Fog from a robot's tank has to reach an outlet head well above it. This part carries the fog up and the head with it.

Datum: a shoulder inside the tank's chimney.
- Chimney: 68.5 mm bore, 100 mm deep above the shoulder, with a lead-in at its top. The bore narrows to 64 mm at the shoulder.
- Head: its underside is 515 mm up. Its ABS socket is 68.2 mm in bore and 20 mm deep, with a 0.8 mm round in its inner corner, and is cemented on.
- It must pull out of the chimney by hand for transport, and let no fog or condensate escape there.
- A brief sideways knock of 90 N at the head, 546 mm up.
- Airflow up to 35 m³/h; wet with oxidising disinfectant.
- Yearly need: 1,000.

PVC tube of 68 × 4 mm suits both sockets, resists the disinfectant and takes solvent cement. The head is ABS, so the joint needs a transition cement made for PVC to ABS. It is sawn and faced to 535 mm: 515 up to the head plus 20 in its socket. The 60 mm bore keeps the air near 3.4 m/s.

The lower end has to seal and still pull out, so it carries two O-rings and no glue. Their grooves are 2.8 mm wide and 65 mm in diameter, 7 and 85 mm from the end. In the 68.5 mm bore a 2 mm cord has 1.75 mm of room, a squeeze of 12%. Set far apart, the rings also steady the tube.

A 90 N knock gives 90 × 446 = 40 N m at the chimney's top. The tube's full section sees 3.3 N/mm² there. At the upper groove only 2.5 mm of wall is left; the moment has dropped to 34 N m, and the stress is 4.6 N/mm². PVC takes many times that.

Both ends have 0.8 mm chamfers, to enter their sockets.

The model, in CadQuery:

```python
"""Mast."""

import cadquery as cq

LID_Z = 737
COLLAR_H = 37
MAST_D = 68
MAST_WALL = 4
SOCKET_H = 20
MAST_IN = 100
PIPE_CHAMFER = 0.8  # on both ends; it clears the round corner of the head's socket
GROOVE_D = 65
GROOVE_W = 2.8
MAST_SEALS = (7, 85)
HEAD_Z = 1185
CHIMNEY_TOP = LID_Z + COLLAR_H - 4
MAST_Z = CHIMNEY_TOP - MAST_IN
MAST_L = HEAD_Z + SOCKET_H - MAST_Z


def washer(outside, bore, t):
    return cq.Workplane("XY").circle(outside / 2).circle(bore / 2).extrude(t)


def fog_pipe(d, wall, length):
    return (
        cq.Workplane("XY")
        .circle(d / 2)
        .extrude(length)
        .edges("%CIRCLE")
        .chamfer(PIPE_CHAMFER)
        .faces(">Z")
        .workplane()
        .hole(d - 2 * wall)
    )


mast = fog_pipe(MAST_D, MAST_WALL, MAST_L)
for z in MAST_SEALS:  # O-ring grooves
    mast = mast.cut(washer(MAST_D + 2, GROOVE_D, GROOVE_W).translate((0, 0, z - GROOVE_W / 2)))

result = mast
```
